The legs of a large launch frame must come apart for transport. Each leg has one joint, and one design of flange should serve both halves: four a year.

Datum: the lower leg's centre.
- Below, the leg is a steel box, 500 wide and 900 deep fore and aft, with 16 mm walls.
- Above, the box is 500 × 750 with 20 mm walls. The back faces are flush at 450 aft, so its front wall ends at 300.
- The worst bending, fore and aft and in either direction, is 710 kNm.
- Hoses pass outside and can bridge a projecting edge.
- Assembled in a yard with hand tools. Sea air.

Bolts outside the box can be reached with a spanner, so the flange stands 100 mm proud all round: 700 × 1,100, plasma-cut from 40 mm S355. The 26 mm bolt holes are drilled, since plasma would leave holes narrower than the plate's thickness too tapered for the bolts. A slot of 260 × 460, centred 50 mm aft of the datum, saves 33 kg.

Twelve M24 bolts lie mostly toward front and back, where they resist bending best. At 710 kNm the outermost pull 200 kN, below the 247 kN preload of class 10.9, so the joint stays shut.

At the back these bolts are 50 mm from the wall, and the plate sees about 110 MPa over its full width. At the front the upper box ends 200 mm short of them, and 120 short of the next pair. Together these four bend the plate with 120 kNm, or 640 MPa over its full width. That side is good for only about 380 kNm, so ribs must be added above the flange there.

CAD program (CadQuery, mm):

```python
"""Splice flange."""

import cadquery as cq

CLEAR = {3: 3.4, 6: 6.6, 8: 9, 12: 13.5, 16: 17.5, 20: 22, 24: 26}
LEG = {"w": 500, "h": 900}
SPLICE_T = 40
SPLICE_LIP = 100
SPLICE_BOLTS = [(x, y) for x in (-300, 300) for y in (-420, -140, 140, 420)] + [(x, y) for x in (-130, 130) for y in (-500, 500)]


def make_splice_flange():
    return (
        cq.Workplane("XY")
        .box(LEG["w"] + 2 * SPLICE_LIP, LEG["h"] + 2 * SPLICE_LIP, SPLICE_T)
        .edges("|Z")
        .fillet(30)
        .faces(">Z")
        .workplane(origin=(0, 0, 0))
        .pushPoints(SPLICE_BOLTS)
        .hole(CLEAR[24])
        .faces(">Z")
        .workplane(origin=(0, 0, 0))
        .center(0, -50)
        .slot2D(200 + 2 * 130, 2 * 130, 90)
        .cutThruAll()
    )


result = make_splice_flange()
```
